The frame is the body of a packing robot that turns on a fixed vertical post and carries the drives of both arms. Heights here are from the floor, other sizes from the post's axis. It closes on a gearbox floor at 240 and holds the post's upper bearing, 105 outside, against a shoulder at 366. The arms' axis lies 100 ahead, at 615. There each side holds a bearing of 140 outside, 109 to 134 from the middle, and takes a gear cover at 190. An arm's foot, up to 88 to each side, swings between them. Three gear trains run in oil, with wheels of 248.5 and 188.4, centres of 137.5 and 100.5, and one upright motor on a 95 spigot. A levelling rod's 30 mm pin stands 180 from the arms' axis, up and back at 45°. In a crash the arm's buffer, 88 to 110 from the middle, hits one side with 41 kN. We need 300 a year, proof against washdown.

One body has to hold three gear trains true to each other and take a hard blow, so I cast it in ductile iron. Sand moulds with cores suit 300 a year and form the saddle and three separate oil chambers.

- **Cheeks:** their inner faces stand 127 from the middle, clear of the arm's foot. Round bosses reach in to 93 to carry the bearings and seals.
- **Stop lands:** two blocks on the near cheek, 33 thick and 71 long at the root, meet the arm's buffer. There, 41 kN × 28 mm / 12,900 mm³ gives about 90 MPa.
- **Rod pin:** a boss on the far ear makes its seat 58 long, so the pin can't rock.
- **Motor seat:** the upright motor's bore is 0.8 wider than its spigot, so the motor can slide to set its gear mesh.
- **Machining:** joints and seats carry 3 mm of stock. Flats at the top and on the near side give the casting something to rest on in the mill.

The model, in build123d:

```python
"""Frame."""

from collections import namedtuple
from functools import cache
from math import asin, atan2, cos, hypot, pi, radians, sin, tan
from build123d import *

def polar(r, angle, centre=(0, 0)):
    return centre[0] + r * cos(radians(angle)), centre[1] + r * sin(radians(angle))


def circle_of(d, count, first=0, centre=(0, 0)):
    return [polar(d / 2, first + 360 * k / count, centre) for k in range(count)]


AXIS2 = (100, 615)
LINK_REAR = polar(180, 135)
FIRST_MODULE, MOTOR_TEETH, FIRST_TEETH = 1, 14, 187
MAIN_MODULE, PINION_TEETH, MAIN_TEETH = 2.5, 12, 98
MOTOR_FLOAT = 0.4
FIRST_CENTRES = FIRST_MODULE * (MOTOR_TEETH + FIRST_TEETH) / 2
MAIN_CENTRES = MAIN_MODULE * (PINION_TEETH + MAIN_TEETH) / 2
SIDE_TRAIN = 246.5  # from axis 2 through the pinion shaft to the motor
SIDE_PINION = polar(MAIN_CENTRES, SIDE_TRAIN)
SIDE_MOTOR = polar(FIRST_CENTRES, SIDE_TRAIN, SIDE_PINION)
TURN_TRAIN = (198, 246)  # from axis 1 to its pinion shaft, and on to its motor
TURN_PINION = polar(MAIN_CENTRES, TURN_TRAIN[0])
TURN_MOTOR = polar(FIRST_CENTRES, TURN_TRAIN[1], TURN_PINION)
TURN_MOTOR_BOX = 205  # the way its connection box points
TURN_LIFT = 148
SEAL_AT = 96
SHOULDER = 134
PINION_SHOULDER = 130
OUTER_BEARING_AT = 204
POST_HIGH_AT = 346
B32920 = (100, 140, 25)
B32915 = (75, 105, 20)
B30203 = (17, 40, 13.25)
SHAFT_SEAL = (95, 120, 8)
TOP_SEAL = (75, 95, 10)
SHAFT_SHOULDER_D = 131
CAGE_ROOM = 5
NILOS = 0.3
FLOOR_JOINT = 240
DECK = 357
SADDLE = 375
COLLAR_TOP = 385
BOSS_Y = 93
CHEEK_Y = 127
EAR_Y = 170
COVER_JOINT = 190
MOTOR_Y = 216
CHAMBER_Y, CEILING = 137, 195
HOUSING_R, EAR_HOLE = 163, 30
ANCHOR_SEAT, ANCHOR_COLLAR = 132, (38, 4)  # the inner face of the boss on the far ear, and the collar that bears on it
MOTOR_SPIGOT = 95
MOTOR_CIRCLE = 115
STOP_RIBS, RIB_HALF, LAND_Y, LAND_ROOT, LAND_DRAFT = (-67, 112), 17, 85, 140, 2
STOCK = 3  # on machined faces of castings
LEAD_IN = 0.8
Eye = namedtuple("Eye", "u v r")


def heading(a, b):
    return atan2(b.v - a.v, b.u - a.u) - asin((b.r - a.r) / hypot(b.u - a.u, b.v - a.v))


def outline(rows, inset=0):
    """A face of lines and tangent arcs, anticlockwise round Eye(u, v, r) circles (hollow if r < 0) and (u, v, r) rounded corners."""
    plain = [row if isinstance(row, Eye) else Eye(row[0], row[1], 0) for row in rows]
    eyes = []
    for k, row in enumerate(rows):
        if not isinstance(row, Eye):
            come = heading(plain[k - 1], plain[k])
            bend = (heading(plain[k], plain[(k + 1) % len(rows)]) - come + pi) % (2 * pi) - pi
            r = row[2] if bend > 0 else -row[2]
            row = Eye(row[0] - r * sin(come + bend / 2) / cos(bend / 2), row[1] + r * cos(come + bend / 2) / cos(bend / 2), r)
        eyes.append(Eye(row.u, row.v, row.r - inset))
    rim = lambda eye, t: (eye.u + eye.r * sin(t), eye.v - eye.r * cos(t))
    edges = []
    for k, eye in enumerate(eyes):
        after = eyes[(k + 1) % len(eyes)]
        come, go = heading(eyes[k - 1], eye), heading(eye, after)
        sweep = (go - come) % (2 * pi) if eye.r > 0 else -((come - go) % (2 * pi))
        if eye.r:
            edges.append(Edge.make_three_point_arc(rim(eye, come), rim(eye, come + sweep / 2), rim(eye, go)))
        edges.append(Edge.make_line(rim(eye, go), rim(after, go)))
    return Face(Wire(edges))


def oblong(u0, u1, v0, v1, r):
    return [(u0, v0, r), (u1, v0, r), (u1, v1, r), (u0, v1, r)]


def square(side, r, angle, centre):
    return [(*polar(side / 2 ** 0.5, angle + 45 + 90 * k, centre), r) for k in range(4)]


def disc(r, centre=(0, 0)):
    return Pos(*centre) * Face(Wire.make_circle(r))


def slab(sketch, axis, start, end, draft_angle=0, edge=0):
    """A sketch (x, y along "z"; x, z along "y"; y, z along "x") extruded from start to end with draft, its far edge rounded."""
    plane, way = {"z": (Plane.XY, 1), "y": (Plane.XZ, -1), "x": (Plane.YZ, 1)}[axis]
    with BuildPart() as part:
        extrude(sketch, way * (end - start), dir=(0, 0, 1))
        if draft_angle:
            draft([f for f in part.faces() if abs(f.normal_at().Z) < 0.5], Plane.XY, draft_angle if way * (end - start) > 0 else -draft_angle)
        if edge:
            fillet(part.faces().sort_by(Axis.Z)[-1 if way * (end - start) > 0 else 0].edges(), edge)
    return plane.offset(way * start).location * part.solid()


def turned(rows):
    """A closed profile of (r, z) or (r, z, corner radius), anticlockwise, revolved about z."""
    with BuildPart() as part:
        revolve(Plane.XZ * outline([(*row, 0)[:3] for row in rows]), Axis.Z)
    return part.solid()


def facing(side, y=0, centre=(0, 0)):
    """The place whose z axis points to that side (1: +y), y out from the middle."""
    return Pos(centre[0], side * y, centre[1]) * Rot(-90 * side, 0, 0)


def creases(solid, least=25):
    """The edges at which two faces meet at an angle."""
    faces = {}
    for face in solid.faces():
        for edge in face.edges():
            faces.setdefault(edge, []).append(face)
    return [e for e, f in faces.items() if len(f) == 2 and f[0].normal_at(e @ 0.5).get_angle(f[1].normal_at(e @ 0.5)) > least]


def on_skin(solid, start, way, x_dir):
    """The plane that lies on a cast face where a line from start meets it."""
    point, normal = min(solid.find_intersection_points(Axis(start, way)), key=lambda hit: (hit[0] - Vector(start)).length)
    return Plane(point, Vector(x_dir) - normal * normal.dot(Vector(x_dir)), normal).location


Hole = namedtuple("Hole", "place d depth kind through pitch beyond sink", defaults=(0, 0, 0))
Seat = namedtuple("Seat", "place steps above cored", defaults=(STOCK + 1, 0))  # steps: (d, depth) or (d, depth, FIT)
Flat = namedtuple("Flat", "face out above band", defaults=(STOCK + 1, 0))
Groove = namedtuple("Groove", "place bore d width")
Channel = namedtuple("Channel", "place bore width depth")  # a ring groove in a face
Spigot = namedtuple("Spigot", "place d length around", defaults=(20,))
FIT = "H7"
PITCH = {3: 0.5, 4: 0.7, 5: 0.8, 6: 1, 8: 1.25, 10: 1.5, 12: 1.75}
DRILL_POINT = 140
FLIP = Rot(180, 0, 0)


def drilled(place, d, depth, through=True):
    return Hole(place, d, depth, "drill", through)


def tapped(place, d, depth, through=False, pitch=None, beyond=None):
    pitch = pitch or PITCH[d]
    return Hole(place, d, depth, "tap", through, pitch, beyond or round(2.5 * pitch, 1))


def reamed(place, d, depth, through=False):
    return Hole(place, d, depth, "ream", through, 0, 1.5)


def drill_size(hole):
    return round(hole.d - {"drill": 0, "tap": hole.pitch - 0.01, "ream": 0.2}[hole.kind], 1)


def flat_at(sketch, axis, level, way, above=STOCK + 1, band=0):
    plane = {"z": Plane.XY.offset(level), "y": Plane.XZ.offset(-level)}[axis]
    return Flat(plane * sketch, Vector(0, way, 0) if axis == "y" else Vector(0, 0, way), above, band)


def removed(cut):
    """The metal that a feature takes away."""
    if isinstance(cut, Flat):
        return Solid.extrude(cut.face, cut.out * cut.above)
    if isinstance(cut, Groove):
        return cut.place * Solid.make_cylinder(cut.d / 2, cut.width)
    if isinstance(cut, Channel):
        r = cut.bore / 2
        rows = [(r, 1), (r + cut.width, 1), (r + cut.width, -cut.depth), (r, -cut.depth)]
    elif isinstance(cut, Spigot):
        r = cut.d / 2
        rows = [(r - LEAD_IN - 1, 1), (r + cut.around, 1), (r + cut.around, -cut.length), (r, -cut.length), (r, -LEAD_IN)]
    elif isinstance(cut, Hole):
        r, core, end, mouth = cut.d / 2, drill_size(cut) / 2, cut.depth + cut.beyond, cut.sink / 2
        rows = [(0, 2), *([(mouth, 2), (mouth, 0), (r, r - mouth)] if mouth else [(r, 2)]), (r, -cut.depth - cut.through)]
        rows += [(0, -cut.depth - 1)] if cut.through else [(core, -cut.depth), (core, -end), (0, -end - core / tan(radians(DRILL_POINT / 2)))]
    else:
        rows, top = [(0, cut.above)], 0
        for d, depth, *fit in cut.steps:
            r, lead = d / 2, LEAD_IN * bool(fit)
            rows += [(r + lead, rows[-1][1]), *([(r + lead, -top), (r, -top - lead)] if fit else []), (r, -depth)]
            top = depth
        rows.append((0, -top))
    return cut.place * Solid.revolve(Face(Wire.make_polygon([(r, 0, z) for r, z in dict.fromkeys(rows)])), 360, Axis.Z)


def machine(cuts):
    """Cuts features from the part in hand: faces, then seats, spigots, grooves and holes."""
    for kind in (Flat, Seat, Spigot, Groove, Channel, Hole):
        if tools := [removed(cut) for cut in cuts if isinstance(cut, kind)]:
            add(tools, mode=Mode.SUBTRACT)


COVER_PLAN = [Eye(0, 0, HOUSING_R), Eye(*SIDE_PINION, 122), Eye(*SIDE_MOTOR, 82), Eye(*SIDE_PINION, 122)]
CHEEK_PLAN = COVER_PLAN[:3] + [Eye(-5, -296, 45)]
MOTOR_WAIST = [Eye(*polar(128, SIDE_TRAIN + angle, SIDE_PINION), -26) for angle in (-38, 38)]  # it leaves a sealing land inside the two cover screws beside it
GEAR_CHAMBER = [Eye(0, 0, 133), Eye(*polar(162, SIDE_TRAIN - 50), -26), Eye(*SIDE_PINION, 100), MOTOR_WAIST[0],
                Eye(*SIDE_MOTOR, 50), MOTOR_WAIST[1], Eye(*SIDE_PINION, 100), Eye(*polar(162, SIDE_TRAIN + 50), -26)]
BODY_PLAN = [(160, 0, 500), (146, 154, 36), (-78, 154, 110), Eye(*TURN_PINION, 123), Eye(*TURN_MOTOR, 66), (-90, -154, 40), (146, -154, 36)]
BODY_WALL = 21
COVER_SCREWS = [polar(146, angle) for angle in (-36, -2, 32, 66, 100, 136, 170)] + [polar(111, SIDE_TRAIN + angle, SIDE_PINION) for angle in (-98, -45, 45, 98)] + [polar(68, SIDE_TRAIN, SIDE_MOTOR)]
COVER_DOWELS = [polar(146, -13), polar(146, 153)]
FRAME_PLUG = (118, 359)
FRAME_PLUG_Y = 166
FLOOR_SCREWS = [(147, 38), (147, -38), (129, 136), (129, -136), (45, 143), (45, -143), (-40, 141), (-40, -143), (-135, 95), (-105, -155)] + [polar(112, a, TURN_PINION) for a in (135, 190)] + [polar(55, a, TURN_MOTOR) for a in (200, 275)]
FLOOR_DOWELS = [(80, 143), polar(112, 175, TURN_PINION)]
PINION_BOSS_TOP = 378
SIDE_LUG_Y, SIDE_LUG_Z, GAUGE_HOLE, GAUGE_PIN = 178, (251, 285), (-21, 268), (4, 168)
SIDE_DRAINS = [Pos(43, side * 169, 326) * FLIP for side in (1, -1)]
MOTOR_RING = (60, 2.5)  # the O-ring under a motor's spigot
MOTOR_SEAT = [(140, 0), (MOTOR_SPIGOT + 2 * MOTOR_FLOAT, 9.2, FIT), (MOTOR_RING[0] + 2 * MOTOR_RING[1], 11)]
INNER_CUP, OUTER_CUP = Pos(0, 0, PINION_SHOULDER - B30203[2]), Pos(0, 0, OUTER_BEARING_AT + B30203[2]) * FLIP
TOP_CUP = Pos(0, 0, NILOS) * OUTER_CUP
AT_AXIS2 = Pos(AXIS2[0], 0, AXIS2[1])
DOME_SCREWS = circle_of(112, 4, 45)
STOP_LAND = oblong(88, 160, -RIB_HALF, RIB_HALF, 6)


def motor_screws(centre, angle):
    return circle_of(MOTOR_CIRCLE, 4, angle + 45, centre)


def stop_rib(angle):
    return slab(outline([Eye(*polar(r, angle), RIB_HALF - 1) for r in (68, 142)]), "y", CHEEK_Y + 4, BOSS_Y + 2, 6, 4)


def cheek():
    """What stands on the +y side of the saddle, about axis 2: the flange, the lifting ear, the bearing bosses and the rib."""
    with BuildPart() as flange:
        loft([Plane.XZ.offset(-146) * outline(CHEEK_PLAN, -2), Plane.XZ.offset(-180) * outline(COVER_PLAN, -0.4)], ruled=True)
        add(slab(outline(COVER_PLAN, -0.4), "y", 180, COVER_JOINT + STOCK, 1.5))
        add(slab(outline([Eye(*LINK_REAR, 31), (-156, 40, 5), (-100, 40, 5), (-30, 100, 5), (-30, 157, 5)]), "y", EAR_Y, COVER_JOINT + STOCK, 1.5))
    return [flange.solid(),
            facing(1) * turned([(0, BOSS_Y), (76, BOSS_Y, 4), (79, 111, 8), (126, 118, 60), (148, CHEEK_Y + 2), (0, CHEEK_Y + 2)]),
            slab(outline([Eye(*polar(85, SIDE_TRAIN), 30), Eye(*SIDE_PINION, 40)]), "y", CHEEK_Y + 1, 106, 20, 5),
            stop_rib(STOP_RIBS[0])]


@cache
def frame_skin():
    with BuildPart() as part:
        add(AT_AXIS2 * slab(outline(CHEEK_PLAN, -2), "y", -146, 146))
        add(slab(outline(oblong(-CHEEK_Y, CHEEK_Y, SADDLE, 900, 20)), "x", -200, 400), mode=Mode.SUBTRACT)
        fillet([e for e in creases(part.solid()) if abs((e @ 0.5).Y) < CHEEK_Y + 1], 16)
        for body in cheek():
            add([AT_AXIS2 * body, AT_AXIS2 * body.mirror(Plane.XZ)])
        add([AT_AXIS2 * Rot(0, -angle, 0) * slab(outline(STOP_LAND), "y", -LAND_ROOT, -LAND_Y, LAND_DRAFT, 3) for angle in STOP_RIBS])
        add([AT_AXIS2 * stop_rib(STOP_RIBS[1]).mirror(Plane.XZ), AT_AXIS2 * slab(disc(27, LINK_REAR), "y", EAR_Y + 1, ANCHOR_SEAT - STOCK, 2, 3)])
        add(slab(outline(BODY_PLAN), "z", FLOOR_JOINT - STOCK, DECK, 1.5, 12))
        add(slab(outline(square(106, 14, TURN_MOTOR_BOX, TURN_MOTOR)), "z", DECK - 22, MOTOR_Y + TURN_LIFT + STOCK, 1.5))
        add([slab(disc(76), "z", DECK - 5, COLLAR_TOP + STOCK, 2, 12), slab(disc(32, TURN_PINION), "z", DECK - 5, PINION_BOSS_TOP, 5, 4)])
        add([slab(outline(oblong(-42, 28, *SIDE_LUG_Z, 6)), "y", side * 140, side * SIDE_LUG_Y, 2, 2) for side in (1, -1)])
        add(slab(disc(21, FRAME_PLUG), "y", 140, FRAME_PLUG_Y + STOCK, 3))
        add([drain * slab(disc(15), "z", -24, STOCK, 3) for drain in SIDE_DRAINS])
        add(slab(outline(oblong(-198.5, 250, 0, AXIS2[1] + HOUSING_R + 0.8, 0)), "x", -300, 300), mode=Mode.INTERSECT)  # flats to rest on in the mill
    return part.solid()


@cache
def frame_rooms():
    """The three oil chambers."""
    with BuildPart() as side:
        add(slab(outline(GEAR_CHAMBER), "y", COVER_JOINT + 8, CHAMBER_Y, 1.5, 5))
        add(facing(1) * turned([(0, SHOULDER - 2), (84, SHOULDER - 2), (89, 122, 4), (122, 126, 8), (129, 131, 4), (130, 150), (0, 150)]))
        add(slab(disc(51), "y", SHOULDER, BOSS_Y - 5, 1.5))
    with BuildPart() as low:
        add(slab(outline(BODY_PLAN, BODY_WALL), "z", FLOOR_JOINT - 8, CEILING + TURN_LIFT, 1.5, 6))
        add(slab(disc(40), "z", CEILING + TURN_LIFT - 1, COLLAR_TOP + 8, 1.5))
    return [AT_AXIS2 * side.solid(), AT_AXIS2 * side.solid().mirror(Plane.XZ), low.solid()]


TURN_SHAFT = Pos(*TURN_PINION, TURN_LIFT)


def cup_seat(floor, depth, above, face=56):
    """The blind seat of a pinion shaft's bearing."""
    return Seat(floor * Pos(0, 0, depth), [(face, 0), (B30203[1], depth, FIT), (33, depth + 3)], above)


@cache
def frame_clips():
    """The screws of the clips for the cables of motors 1, 2 and 3; each clip's x axis runs along its cable."""
    return [on_skin(frame_skin(), (-400, -30, 305), (1, 0, 0), (0, -0.3, -1)),
            on_skin(frame_skin(), (-300, -168, 410), (1, 0, 0), (0, -0.6, -0.8)),
            on_skin(frame_skin(), (-140, 300, 275), (0, -1, 0), (1, 0.8, -0.6))]


def frame_cuts():
    cuts = [flat_at(outline(BODY_PLAN, -30), "z", FLOOR_JOINT, -1, band=60),
            Seat(Pos(0, 0, POST_HIGH_AT - 1) * FLIP, [(116, 0), (B32915[1], B32915[2] + 1, FIT), (TOP_SEAL[1], B32915[2] + 3 + TOP_SEAL[2], FIT), (85, 45)], cored=76),
            cup_seat(TURN_SHAFT * TOP_CUP, 17, 7),
            *[tapped(Pos(*p, FLOOR_JOINT) * FLIP, 8, 17) for p in FLOOR_SCREWS],
            *[reamed(Pos(*p, FLOOR_JOINT) * FLIP, 8, 13) for p in FLOOR_DOWELS],
            drilled(Pos(FRAME_PLUG[0] - 5, 80, CEILING + TURN_LIFT) * FLIP, 10, FRAME_PLUG[1] - CEILING - TURN_LIFT, False),
            Seat(Pos(0, 0, COLLAR_TOP), [(143, 0)], cored=76),
            Seat(Pos(*TURN_MOTOR, MOTOR_Y + TURN_LIFT), MOTOR_SEAT), Seat(Pos(*TURN_MOTOR, CEILING + TURN_LIFT) * FLIP, [(50, 12)]),
            *[tapped(Pos(*p, MOTOR_Y + TURN_LIFT), 8, 13.5) for p in motor_screws(TURN_MOTOR, TURN_MOTOR_BOX)],
            *[tapped(Pos(*p, COLLAR_TOP), 6, 11) for p in DOME_SCREWS],
            Seat(facing(1, FRAME_PLUG_Y, FRAME_PLUG), [(44, 0)], 20), tapped(facing(1, FRAME_PLUG_Y, FRAME_PLUG), 16, 14, pitch=1.5, beyond=78),
            Seat(facing(1, SIDE_LUG_Y, GAUGE_HOLE), [(20, 12, FIT)], 1), *[tapped(place, 6, 12) for place in frame_clips()],
            drilled(Pos(*GAUGE_PIN, SIDE_LUG_Z[0]) * FLIP, 6, SIDE_LUG_Z[1] - SIDE_LUG_Z[0]),
            Groove(AT_AXIS2 * facing(1, ANCHOR_SEAT - STOCK - 1, LINK_REAR), EAR_HOLE, ANCHOR_COLLAR[0] + 2, STOCK + 1),
            *[cut for drain in SIDE_DRAINS for cut in (Seat(drain, [(29, 0)], 32), tapped(drain, 16, 13, pitch=1.5, beyond=40))]]
    for side in (1, -1):
        cuts += [flat_at(Pos(*AXIS2) * outline([Eye(*LINK_REAR, 31), Eye(*SIDE_PINION, 122), *COVER_PLAN[2:], COVER_PLAN[0]], -12), "y", side * COVER_JOINT, side, band=100),
                 Seat(AT_AXIS2 * facing(side, SHOULDER - 5), [(172, 0), (B32920[1], B32920[2] - 5, FIT), (SHAFT_SHOULDER_D, B32920[2] - 5 + CAGE_ROOM), (SHAFT_SEAL[1], SHOULDER - 5 - SEAL_AT, FIT), (108, 37)], cored=98),
                 cup_seat(AT_AXIS2 * facing(side, 0, SIDE_PINION) * INNER_CUP, 12, 10),
                 Seat(AT_AXIS2 * facing(side, COVER_JOINT, LINK_REAR), [(EAR_HOLE, COVER_JOINT - (ANCHOR_SEAT - STOCK if side > 0 else EAR_Y) + 1, FIT)], 1),
                 *[tapped(AT_AXIS2 * facing(side, COVER_JOINT, p), 10, 19) for p in COVER_SCREWS],
                 *[reamed(AT_AXIS2 * facing(side, COVER_JOINT, p), 8, 13) for p in COVER_DOWELS]]
    return cuts


with BuildPart() as part:
    add(frame_skin())
    add(frame_rooms(), mode=Mode.SUBTRACT)
    machine(frame_cuts())

result = part.part
```
